Each carbon rod of a delta robot needs a fitting at both ends that holds a plastic-lined ball joint. Measure from the ball's centre, along the rod.

The tube is 12 mm outside and 8 mm inside, and starts at 53 mm. The ball is 13 mm across, on a stud square to the rod. Its liner is a ring 15.05 mm in diameter. It is pressed in from the stud's side and must stop 2.7 mm past the centre; the ball stands out beyond it. The stud's 10 mm collar begins 9.5 mm from the centre, and the rod swings 30 degrees toward it.

A 5 mm cross pin at 26 mm, square to the stud, takes a 30 N spring that pulls the fitting toward the stud.

The rod carries 450 N in push and pull, millions of times, in dry air. We use 3,600 a year.

Millions of reversals at 450 N in a thin ring call for 7075. I estimate a peak of 145 MPa, about nine tenths of its fatigue limit, to be proved on a test rig. Anodising keeps the carbon from corroding it, but it can lower the fatigue limit by more than the tenth that is left. So the ring and cheeks are masked and stay bare, which dry air allows; the spigot and its shoulder, next to the carbon, are anodised.

The collar limits the width. A ring 20 mm across and 7 mm wide comes to 7.7 mm from the ball's centre at 30 degrees, still short of the collar at 9.5. From the ring the cheeks widen to the full 12 mm shank before the reamed pin hole.

The liner's 15 mm seat is bored from the stud's side and ends in a step 2.7 mm past the centre. The 13 mm window behind it lets the ball stand out.

A 7.9 mm spigot, 20 mm long, is glued into the tube. Its bond carries 450 / (π x 7.9 x 20) = 0.9 MPa. Shank and eye are turned; cheeks and seat are milled.

CAD program (build123d, mm):

```python
"""Rod end. The rod runs along +z; the ball enters from -y and the spring pulls that way."""

import functools
import math
from collections import namedtuple
from build123d import *

TUBE_D, TUBE_BORE, END_L, SPIGOT_L, GLUE_GAP = 12, 8, 53, 20, 0.05  # with this wall the springs bow a rod by 0.4
EYE_D, EYE_W, EYE_BLEND, TAPER_FROM, TAPER_TO = 20, 7, 8, 10, 23
LINER_D = 15
LINER_STEP = 2.7
WINDOW_D = 13
EYE_LEAD_IN = 0.3
PIN_AT = 26
PIN_D = 5
LEAD_IN = 0.5
Bore = namedtuple("Bore", "at along d depth tap thread reamed sink", defaults=(0, 0, False, 0))


def drill(bores):
    """Takes these holes out of the piece that is being built."""
    for width, length in (("d", "depth"), ("tap", "thread")):
        if pins := [Solid.make_cylinder(getattr(b, width) / 2, getattr(b, length), Plane(b.at, z_dir=b.along)) for b in bores if getattr(b, width)]:
            add(pins, mode=Mode.SUBTRACT)
    if sinks := [Solid.make_cone(b.sink / 2, 0.5, b.sink / 2 - 0.5, Plane(b.at, z_dir=b.along)) for b in bores if b.sink]:
        add(sinks, mode=Mode.SUBTRACT)


def corner(sketch, x, y):
    return sketch.vertices().sort_by_distance((x, y, 0))[0]


def knob(ball_r, stem_r, blend, rest):
    """Half section of a ball on a stem along +y, which goes on through the corners of rest."""
    neck = math.sqrt(ball_r ** 2 - stem_r ** 2)
    with BuildSketch() as half:
        with BuildLine():
            ThreePointArc((0, -ball_r), (ball_r, 0), (stem_r, neck))
            Polyline((stem_r, neck), *rest, (0, rest[-1][1]), (0, -ball_r))
        make_face()
        fillet(corner(half, stem_r, neck), blend)
    return half.sketch


SPIGOT_R = TUBE_BORE / 2 - GLUE_GAP
END_SPIGOT = [(TUBE_D / 2, END_L), (SPIGOT_R, END_L), (SPIGOT_R, END_L + SPIGOT_L - LEAD_IN), (SPIGOT_R - LEAD_IN, END_L + SPIGOT_L)]
CHEEK = [(EYE_W / 2, -EYE_D / 2 - 1), (EYE_W / 2, TAPER_FROM), (TUBE_D / 2 + 0.2, TAPER_TO), (EYE_D / 2 + 1, TAPER_TO), (EYE_D / 2 + 1, -EYE_D / 2 - 1)]
LINER_SEAT = Bore((0, -EYE_W / 2, 0), (0, 1, 0), LINER_D, EYE_W / 2 + LINER_STEP, sink=LINER_D + 2 * EYE_LEAD_IN)
WINDOW = Bore((0, EYE_W / 2, 0), (0, -1, 0), WINDOW_D, EYE_W)
CROSS_BORE = Bore((-TUBE_D / 2, 0, PIN_AT), (1, 0, 0), PIN_D, TUBE_D, reamed=True)


@functools.cache
def rod_end_section():
    return knob(EYE_D / 2, TUBE_D / 2, EYE_BLEND, END_SPIGOT).face()


section = rod_end_section()
with BuildPart() as end:
    with BuildSketch(Plane.XZ):
        add(section)
    revolve(axis=Axis.Z)
    with BuildSketch(Plane.YZ):
        with BuildLine():
            Polyline(*CHEEK, close=True)
        make_face()
        mirror(about=Plane.YZ)
    extrude(amount=EYE_D, both=True, mode=Mode.SUBTRACT)
    drill([WINDOW, CROSS_BORE])
    drill([LINER_SEAT])

result = end.part
```
